Between a decoy's drive and its removable head sits a turning holder, which carries the head's weight and a 4 N side wind 140 mm above the deck. With the deck as zero, it runs in two 12 x 24 x 6 mm bearings with lower faces at 1.4 and 21.4 mm and inner rings 15.8 mm across, and is turned from below by a hexagon 7 mm across flats that ends at 4 mm, with a screw head 2.4 mm high on top. From above, the head's spigot comes down to 32 mm; it is 49.7 mm across there, widens 1 degree a side up to 62 mm, and has a 4.2 mm key at the rear and two side barbs, 6 mm wide and 0.6 mm proud, with tops at 57.35 mm. A fixed guard at 30 mm radius, 2.5 mm thick and 42 mm high, is open 79 degrees either side of the rear and must limit the turn against 0.83 N m; 3,000 a year, outdoors.

The piece has to spring where the head clicks in and run true in its bearings. Acetal does both: it is moulded to shape, then the bearing seat and the retaining groove are turned in one chucking.

The spindle is 12.06 mm, a light press in the bearings. Its shoulder is 14.5 mm across, so it touches only the inner ring. A circlip in an 11.5 mm groove holds it from below with 0.25 mm of end play. The hexagonal socket has 0.125 mm of clearance a side, so the servo shaft carries no weight.

Above is a cup with 2 mm walls and a bore of 50 mm, drafted like the spigot. Slits free two tongues, 14 mm wide and 19 mm long, with windows for the barbs. A barb lifts its tongue 0.45 mm, a strain of 1.5 x 2 x 0.45 / 14.5² = 0.6% if taken as a flat strip. The rear slot takes the key and ends on a lug, which meets the guard with 28 N at stall.

The model, in build123d:

```python
"""Cup. Holds the head's spigot; its two tongues have windows, into which the barbs click."""

import math
from build123d import *

DRAFT, BORE_DRAFT = 1, 0.55
FLANGE_Z = 1.4
BEARING_D = 12
BEARING_W = 6
BEARING_SPAN = 20
SPINDLE_GRIP = 0.06
TOWER_TOP = FLANGE_Z + BEARING_SPAN + BEARING_W
GUARD_TOP = 42
GROOVE_D = 11.5
GROOVE_W = 1.1
GROOVE_TOP = FLANGE_Z - 0.15  # end play, for the scatter of the moulded shoulders
SPINDLE_END, SPINDLE_BORE, SHOULDER_R = -2.2, 7, 7.25
HEX_AF, HEX_PLAY, HEX_TOP, SOCKET_TOP = 7, 0.25, 4, 7.5
CUP_Z, CUP_FLOOR, CUP_DEPTH, CUP_R, CUP_WALL = 29, 3, 30, 25, 2
CUP_SEAT = CUP_Z + CUP_FLOOR
CUP_TOP = CUP_SEAT + CUP_DEPTH
TONGUE_W = 14
TONGUE_L = 19
SLIT = 3.5
KEY_W = 4.5
CATCH_Z, WINDOW = CUP_TOP - 4.5, (8, 4)
BASE = (Align.CENTER, Align.CENTER, Align.MIN)
TOP = (Align.CENTER, Align.CENTER, Align.MAX)


def lean(height, angle=DRAFT):
    """How far a drafted wall leans over that height."""
    return height * math.tan(math.radians(angle))


def outline(*points):
    """A half section through (radius, height) points, to be revolved."""
    with BuildSketch(Plane.XZ) as section:
        Polygon(*points, align=None)
    return section.sketch


def cup_wall(z):
    """The radius of the cup's bore at that height."""
    return CUP_R + lean(z - CUP_SEAT)


def cup_slots():
    """The key's slot at +x, which ends on the stop lug, and the slits that free the two tongues."""
    with BuildPart() as slots:
        with BuildSketch(Plane.XY.offset(CUP_TOP)), Locations((CUP_R + 3, 0)):
            Rectangle(10, KEY_W)
        extrude(amount=GUARD_TOP - CUP_TOP, taper=BORE_DRAFT)
        with BuildSketch(Plane.XY.offset(CUP_TOP)), GridLocations(TONGUE_W + SLIT, 2 * CUP_R, 2, 2):
            Rectangle(SLIT, 10)
        extrude(amount=-TONGUE_L, taper=BORE_DRAFT)
    return slots.part


seat, end, groove = (BEARING_D + SPINDLE_GRIP) / 2, SPINDLE_END, GROOVE_TOP - GROOVE_W
slots = cup_slots()
with BuildPart() as cup:
    revolve(outline(
        (0, end), (seat - 0.5, end), (seat, end + 0.5), (seat, groove), (GROOVE_D / 2, groove), (GROOVE_D / 2, GROOVE_TOP), (seat, GROOVE_TOP),
        (seat, TOWER_TOP), (SHOULDER_R, TOWER_TOP), (SHOULDER_R, CUP_Z), (cup_wall(CUP_Z) + CUP_WALL, CUP_Z), (cup_wall(CUP_TOP) + CUP_WALL, CUP_TOP),
        (cup_wall(CUP_TOP) + 0.8, CUP_TOP), (cup_wall(CUP_TOP - 1.8), CUP_TOP - 1.8), (CUP_R, CUP_SEAT),
        (SPINDLE_BORE / 2 + lean(CUP_SEAT - SOCKET_TOP), CUP_SEAT), (SPINDLE_BORE / 2, SOCKET_TOP + CUP_WALL), (0, SOCKET_TOP + CUP_WALL)), axis=Axis.Z)
    add(slots, mode=Mode.SUBTRACT)
    with Locations((0, 0, CATCH_Z)):
        Box(WINDOW[0], 3 * CUP_R, WINDOW[1], align=TOP, mode=Mode.SUBTRACT)
    with BuildSketch(Plane.XY.offset(GUARD_TOP)):  # stop lug
        with Locations((CUP_R + 4, 0)):
            Rectangle(6, KEY_W - lean(2 * (CUP_TOP - GUARD_TOP), BORE_DRAFT))
    extrude(amount=CUP_Z - GUARD_TOP, taper=DRAFT)
    with BuildSketch(Plane.XY.offset(end)):  # socket for the horn
        RegularPolygon((HEX_AF + HEX_PLAY) / 2 + lean(HEX_TOP - end, BORE_DRAFT), 6, major_radius=False)
    extrude(amount=SOCKET_TOP - end, taper=BORE_DRAFT, mode=Mode.SUBTRACT)
    with Locations((0, 0, end)):
        Cone(HEX_AF / 2 + 1, HEX_AF / 2, 1, align=BASE, mode=Mode.SUBTRACT)

result = cup.part
```
